Each of an aircraft's four motors stands on a printed nylon deck 3 mm thick. Its four M3 screws come up from below, on a circle of 25 mm, and clamp with about 1,000 N each. Nylon creeps under screw heads of 5.5, and a loose motor is a lost aircraft. I want a part under the deck that prevents this.

From the motor's axis:
- The shaft's end and its circlip, 9 across, stick out below the motor; the deck has an 11 mm hole for them.
- Four ribs under the deck begin at a radius of 18, in line with the screws.
- The motor's leads come down through an 11 mm hole centred at 22. Keep at least 10 of it open.

The motor pulls up with 28 N and twists with up to 0.7 N m. Screws are 10 long, and need 5 in the motor. 80 a year.

A bare 5.5 head on a 3.4 hole bears on 15 mm², so 1,000 N would press the nylon with 68 MPa, more than it stands. One plate under all four heads spreads that over up to 190 mm² a screw, or 5 MPa on average.

It must be stiff, thin and light, so I choose 6061-T6 aluminium, 1.5 thick. The screw then passes 4.5 of plate and deck and keeps 5.5 in the motor. It is a flat disc with round holes, which suits laser cutting; tumbling takes off the sharp edges that would mark the nylon or cut a lead.

The diameter is 34. That stays 1 clear of the ribs and covers only 0.5 of the lead hole. The middle hole is 11, like the deck's, to clear the circlip. The four screw holes are 3.4.

The model, in CadQuery:

```python
"""Motor plate. Spreads the clamp of the motor's screws over the nylon."""

import cadquery as cq

M3_CLEAR = 3.4
MOTOR_PLATE = (34, 1.5)
MOTOR_PCD = 25

diameter, thickness = MOTOR_PLATE

result = (
    cq.Workplane("XY")
    .circle(diameter / 2)
    .circle(11 / 2)
    .extrude(thickness)
    .cut(
        cq.Workplane("XY")
        .polarArray(MOTOR_PCD / 2, 45, 360, 4)
        .circle(M3_CLEAR / 2)
        .extrude(thickness)
    )
)
```
